This lid closes an opening of 236 x 294 mm, with 3 mm corners, in the top of a hotel robot's box, and lies flush with it. The top is 3 mm thick, and the opening's lower edge has a 2 mm chamfer. From the opening's front edge and middle: two friction hinges of 0.9 N m each must hold it at any angle; their axis is 9.5 mm back and 7 below the outer surface, their 7 mm knuckles are 32 long at y ±127, and their leaves bear 8 mm below that surface with M3 screws at x 24.5, y ±118 and ±136. A lock strike hangs on M3 screws at x 205, y ±13, a handle of 96 mm centres takes two M4, and the rear rests on stops at x 214. A 5 kg bag may be set on it, guests see it, and 200 are needed a year.

The hinge leaves bear 8 mm below the surface, so an 8 mm ABS sheet reaches them without packing. It is routed to 232 x 290 mm, which leaves 2 mm all round, and painted. As it opens, its upper front edge swings on a radius of 10.3 mm and passes the chamfered edge by 1 mm.

Weight matters because friction alone holds it open. Four pockets, 4 mm deep in the underside, take off about 0.1 kg. With handle and strike it weighs about 0.55 kg, with its centre 114 mm from the axis: 0.62 N m against 1.8 N m from the hinges.

Full thickness remains along the sides, down the middle and in a bar under the handle. Counting only the side and middle bands, 52 mm wide, the bag's 49 N over a 204 mm span gives 4.5 MPa.

Pockets 5 mm deep at the front corners clear the knuckles. The M3 screws go into inserts in holes 6 mm deep, so 2 mm of skin stays closed above them and only the handle's holes go through.

The model, in FreeCAD:

```python
"""Hatch. x = 0 is its own front edge, 2 mm behind the opening's; z = 0 is its underside."""

import FreeCAD as App
import Part
from FreeCAD import Vector

HATCH_X = (0, 232)
HATCH_HALF = 145
HATCH_T = 8
HATCH_R = 2
HANDLE_X = 116
HANDLE_CENTRES = 96
HINGE_X = 7.5
HINGE_Y = 127
HINGE_W = 32
HINGE_POCKET = 5
HINGE_MOVING = [(15, -9), (15, 9)]
STRIKE_X = 214
STRIKE_SCREW = 11
STRIKE_HOLES = 26
CLEAR = {3: 3.4, 4: 4.5, 5: 5.5, 6: 6.6, 8: 9}  # ISO 273, medium
INSERT = {3: 5, 4: 6}  # length; its hole is d + 1
SIDES = (-1, 1)


def span(xs, ys, height, radius):
    """A block on z = 0 with rounded upright edges."""
    x0, x1 = sorted(xs)
    y0, y1 = sorted(ys)
    box = Part.makeBox(x1 - x0, y1 - y0, height, Vector(x0, y0, 0))
    upright = [e for e in box.Edges if e.BoundBox.ZLength > height / 2]
    return box.makeFillet(radius, upright)


def holes(points, d, depth=None):
    """Cutters for holes: through all, or depth to each side of z = 0."""
    depth = depth or 1000
    return [Part.makeCylinder(d / 2, 2 * depth, Vector(x, y, -depth)) for x, y in points]


def on_hinges(points):
    return [(HINGE_X + x, s * HINGE_Y + y) for s in SIDES for x, y in points]


STRIKE_SCREWS = [(STRIKE_X - STRIKE_SCREW, s * STRIKE_HOLES / 2) for s in SIDES]
HANDLE_SCREWS = [(HANDLE_X, s * HANDLE_CENTRES / 2) for s in SIDES]
HATCH_POCKET, HATCH_INSERT_DEEP = 4, INSERT[3] + 1
HATCH_INSERTS = on_hinges(HINGE_MOVING) + STRIKE_SCREWS


def hatch_pockets():
    return [span(xs, (s * 5, s * 124), HATCH_POCKET, 10) for xs in ((56, HANDLE_X - 10), (HANDLE_X + 10, STRIKE_X - 30)) for s in SIDES]


def hinge_pockets():
    inner = HINGE_Y - HINGE_W / 2 - 1
    return [span((HATCH_X[0] - 4, HINGE_X + HINGE_POCKET), (s * inner, s * (HATCH_HALF + 4)), HINGE_POCKET, 3.5) for s in SIDES]


hatch = span(HATCH_X, (-HATCH_HALF, HATCH_HALF), HATCH_T, HATCH_R)
hatch = hatch.cut(hatch_pockets())
hatch = hatch.cut(hinge_pockets())
hatch = hatch.cut(holes(HATCH_INSERTS, 4, HATCH_INSERT_DEEP))
hatch = hatch.cut(holes(HANDLE_SCREWS, CLEAR[4]))

result = hatch
Part.show(result)
```
